We need the sheet for one tooth of a twelve-tooth stator. Teeth are wound singly, then closed and joined to a ring 54.1 mm outside, 26 mm in the bore and 33 mm long, which is shrunk into a 54 mm housing. Nothing may stand proud of that diameter.

All distances are from the motor axis. The rotor, 25.2 mm across with eight poles, sends 0.152 mWb through each tooth at up to 200 Hz. The coil is 0.79 mm wire at 0.81 pitch, ten turns to a full layer, plus one place lost where the wire steps across; film 0.19 thick lines both ends of the slot. A plastic cap at each end locates by a 1.14 mm peg, 1.4 long, at 25.1. The stack must hold together for winding. With 20,000 motors a year this is nearly 16 million sheets.

Sixteen million a year means a progressive die, and a sheet that leaves it already stacked. Two half-sheared pegs, 1 mm across and 0.25 high, press into the sheet before, so 66 sheets of 0.5 mm M400-50A come out as a 33 mm tooth. With pegs on every sheet, though, each tooth would lock onto the one before it in the die. So the first of every 66 sheets has two 1 mm holes punched through in place of its pegs, and the second sheet's pegs press into these. The model draws both forms: `first_sheet`, and as its result the pegged sheet, of which each tooth has 65.

The tooth is 4 mm wide: 0.152 mWb over 4 x 33 mm is 1.15 T, which leaves room for the current's own field. Eleven wire places and two films need 11 x 0.81 + 0.38 = 9.29 mm, so the slot runs from 14 to 23.3 mm. Behind it 3.75 mm of yoke remains on the tooth's middle line, and 2.43 mm at the joint, between the slot's corner and the weld notch. At most 0.152 / √3 = 0.088 mWb crosses the joint, which over 2.43 x 33 mm is 1.1 T, no more than in the tooth.

A 1.2 mm round tongue on one flank and its groove on the other line up neighbours when the ring closes. Rounded notches on the outer corners put the weld seams 0.5 mm under the shrink fit. The shoes leave 1.6 mm between teeth, which is possible because no wire has to enter there. A 1.2 mm hole takes the cap's peg.

The model, in CadQuery:

```python
"""Stator lamination."""

import math
import cadquery as cq

BORE = 54
TEETH = 12
SHEET_T = 0.5
STATOR_OD, STATOR_ID = BORE + 0.1, 26  # sized to 0.015 in the collet that holds it for welding; shrunk into the housing, and still tight when that is hot
TOOTH_W, SHOE_X, YOKE_X, SLOT_OPENING, SLOT_R = 4, 14, 23.3, 1.6, 0.5
TONGUE_AT, TONGUE_D = 25.3, 1.2
WELD_GROOVE_R, WELD_GROOVE = 0.9, 0.5  # each seam lies this far under the fit
LOCK_D, LOCK_H, TOOTH_LOCKS = 1, 0.25, [(16.5, 0), (22.5, 0)]  # half-sheared pegs, by which the die stacks the sheets
PEG_X = 25.1
PEG_D = 1.2


def polar(radius, angle):
    return (radius * math.cos(math.radians(angle)), radius * math.sin(math.radians(angle)))


def disc(diameter, height, *points):
    return cq.Workplane("XY").pushPoints(points).circle(diameter / 2).extrude(height)


def tooth():
    half, outer, inner = 180 / TEETH, STATOR_OD / 2, STATOR_ID / 2
    joint = YOKE_X * math.tan(math.radians(half))
    tip = polar(inner, half - math.degrees(SLOT_OPENING / 2 / inner))
    flank = [tip, (SHOE_X, tip[1] + 0.3), (SHOE_X, TOOTH_W / 2), (YOKE_X, TOOTH_W / 2), (YOKE_X, joint), polar(outer, half)]
    return (
        cq.Workplane("XY")
        .polyline(flank)
        .threePointArc((outer, 0), polar(outer, -half))
        .polyline([(x, -y) for x, y in reversed(flank[:-1])], includeCurrent=True)
        .threePointArc((inner, 0), tip)
        .close()
        .extrude(SHEET_T)
        .edges("|Z")
        .filter(lambda e: abs(abs(e.Center().y) - TOOTH_W / 2) < 0.01)
        .fillet(SLOT_R)
        .union(disc(TONGUE_D, SHEET_T, polar(TONGUE_AT, half)))
        .cut(disc(TONGUE_D, SHEET_T, polar(TONGUE_AT, -half)))
        .cut(disc(2 * WELD_GROOVE_R, SHEET_T, *[polar(outer - WELD_GROOVE + WELD_GROOVE_R, a) for a in (-half, half)]))
        .cut(disc(PEG_D, SHEET_T, (PEG_X, 0)))
    )


sheet = (
    tooth()
    .union(disc(LOCK_D, SHEET_T + LOCK_H, *TOOTH_LOCKS))
    .cut(disc(LOCK_D, LOCK_H, *TOOTH_LOCKS))
)

result = sheet
```
